A child stops the robot's motors by pressing this button on its chest. Measure forward from the face of the circuit board behind it, along the button's axis.

- Switch on the board: 2 mm plunger, free tip at 2.5 mm, travel 0.7 mm. Hold it 0.2 mm pressed at rest.
- A fixed wall of 1.5 mm ABS, 56 mm wide and 55 mm high between its edges, has its front face at 9.4 mm, with a 4.8 mm hole on the axis. The wall is bare for 13 mm around.
- The chest panel's back is at 16.2 mm and its outside at about 20.5 mm, leaning back 5° toward the top. Its opening is 17.6 mm square with 5.2 mm corners.

A thumb may press far harder than the switch bears, yet the board must not be pushed back by more than 0.3 mm. The button must not come out forward. We need 30,000 a year.

The hard press decides the shape. A 3.4 mm stem passes through the wall's hole and rests on the plunger at 2.3 mm, which takes up the 0.2 mm. Around the stem, a cross 8.8 mm wide ends 0.65 mm ahead of the wall. The switch uses 0.5 mm of that and the board gives 0.15 mm; then the cross lands on the wall, as it is wider than the 4.8 mm hole. With 0.8 mm, the board would have given its whole 0.3 mm by then, and the wall is no hard stop: held at its edges, it bends by about 0.2 mm for each 10 N on it, and the board follows.

So the front torso's designer is asked to make the wall 1.9 mm thick, with the added 0.4 mm at its back, and for ribs on the wall's front: 4 mm high, 1.1 mm thick and 6 mm apart both ways, all over the 36 mm round that the chest trim leaves open, but for a round 12 mm across on the button's axis, where the cross lands. By estimate, the wall then bends by 0.02 mm for each 10 N, and the board, held at its corners, by 0.1 mm. Of a thumb's hardest press, taken as an adult's 100 N, 15 N bring the cross to the wall. The other 85 N push board and wall back together, by 85 / (100 + 500) = 0.14 mm. That makes 0.29 mm in all, where the bare wall would allow 0.72 mm. As this leaves little to spare, the first moulded robots must be pressed with 100 N and the board's movement measured. The switch carries 29 N of the press, which its data sheet must allow. The button's flange stays 1 mm clear of the ribs.

The cross at 0.65 mm leaves only 0.15 mm to make sure that the switch closes, and a 1.6 mm board, held from behind, may be 0.16 mm thinner or thicker. So a changeable pin in the mould forms the stem's end, to suit its length to each batch of boards, and the stop must be tried in every robot: if the switch doesn't close, the motors run on.

A 19.2 mm flange behind the panel overlaps the opening by about 0.75 mm a side and keeps the button in. The body has 0.2 mm of play a side, so it slides without wobbling much.

It is moulded in ABS as a hollow cap with 1.4 mm side walls, open to the rear, so that it leaves a simple two-part mould. The face leans 5° with the chest and stands about 0.5 mm proud. A dish 0.25 mm deep guides the finger, and the face's edge is rounded by 0.7 mm.

The model, in FreeCAD, is the button alone, with its stem as long as a board of just 1.6 mm needs:

```python
"""Chest button, where it sits in the robot: the circuit board's face is at y = -13.1, forward is -y, up is +z, and the button's axis is at x = 0, z = 103."""

import math
import FreeCAD as App
import Part
from FreeCAD import Vector

DRAFT = math.tan(math.radians(0.7))  # all sides but the dish's
CHEST_FLOOR = -22.5
BUTTON_Z, BUTTON, BUTTON_R, BUTTON_Y, BUTTON_TILT = 103, 17.2, 5, -34.1, 5
BUTTON_SEAT = -29.3
MAIN_Y = -13.1
SWITCH_HIGH = 2.3
BUTTON_STROKE = 0.65


def pin(x, z, y0, y1, d, draft=DRAFT):
    """A round boss or recess along y: d at y0, and wider by its draft toward y1."""
    length = abs(y1 - y0)
    return Part.makeCone(d / 2, d / 2 + draft * length, length, Vector(x, y0, z), Vector(0, y1 - y0, 0))


def between(a, b):
    """A solid between two outlines of straight sides."""
    return Part.makeLoft([Part.makePolygon(a + a[:1]), Part.makePolygon(b + b[:1])], True, True)


def corners(u0, u1, v0, v1, grow):
    (u0, u1), (v0, v1) = sorted((u0, u1)), sorted((v0, v1))
    return [(u0 - grow, v0 - grow), (u1 + grow, v0 - grow), (u1 + grow, v1 + grow), (u0 - grow, v1 + grow)]


def rib(x0, x1, z0, z1, y0, y1, draft=DRAFT):
    """A rib or pocket along y: true size at y0, and wider by its draft toward y1."""
    return between(*[[Vector(x, y, z) for x, z in corners(x0, x1, z0, z1, draft * abs(y - y0))] for y in (y0, y1)])


def rounded_square(y, z, wide, radius):
    """The outline of a square with round corners, across y."""
    middle = wide / 2 - radius
    arcs = []
    for i, (sx, sz) in enumerate([(1, 1), (-1, 1), (-1, -1), (1, -1)]):
        angles = [math.radians(90 * i + a) for a in (0, 45, 90)]
        arcs.append(Part.Arc(*[
            Vector(sx * middle + radius * math.cos(a), y, z + sz * middle + radius * math.sin(a)) for a in angles
        ]))
    edges = []
    for arc, following in zip(arcs, arcs[1:] + arcs[:1]):
        edges += [arc.toShape(), Part.LineSegment(arc.EndPoint, following.StartPoint).toShape()]
    return Part.Wire(edges)


def rounded_pad(z, wide, radius, y0, y1, draft=DRAFT):
    """A square with round corners along y, wider toward y1."""
    grows = [(y, draft * abs(y - y0)) for y in (y0, y1)]
    return Part.makeLoft([rounded_square(y, z, wide + 2 * g, radius + g) for y, g in grows], True, True)


def tilted(shape, back=0):
    """Put a shape on the chest button's face, which leans back with the chest."""
    place = App.Placement(Vector(0, BUTTON_Y + back, BUTTON_Z), App.Rotation(Vector(1, 0, 0), -BUTTON_TILT))
    return shape.transformed(place.toMatrix())


def button_ahead(back=0):
    """All ahead of the chest button's face, which leans back with the chest."""
    return tilted(Part.makeBox(30, 10, 30, Vector(-15, -10, -15)), back)


button = rounded_pad(BUTTON_Z, BUTTON - 0.1, BUTTON_R, -37, BUTTON_SEAT)
button = button.cut(button_ahead()).removeSplitter()
front = min(button.Faces, key=lambda f: f.CenterOfMass.y)
button = button.makeFillet(0.7, front.Edges)
button = button.fuse(rounded_pad(BUTTON_Z, BUTTON + 2, BUTTON_R + 1, BUTTON_SEAT, BUTTON_SEAT + 1)).removeSplitter()
button = button.cut(rounded_pad(BUTTON_Z, BUTTON - 2.9, BUTTON_R - 1.4, -37, BUTTON_SEAT + 2).cut(button_ahead(1.7)))
button = button.cut(tilted(rounded_pad(0, BUTTON - 4, BUTTON_R - 1.8, 0.25, -0.5, 2.5)))  # finger dish
stem = pin(0, BUTTON_Z, MAIN_Y - SWITCH_HIGH, BUTTON_Y + 1.2, 3.4)  # stem to the switch; a changeable pin in the mould forms its end
button = button.fuse(stem).removeSplitter()
stop = CHEST_FLOOR - BUTTON_STROKE  # a cross that meets the wall when the switch is home and the board has given 0.15
cross = [rib(-x, x, BUTTON_Z - z, BUTTON_Z + z, stop, BUTTON_Y + 1.2) for x, z in ((4.4, 0.5), (0.5, 4.4))]
button = button.multiFuse(cross).removeSplitter()

result = button
Part.show(result)
```
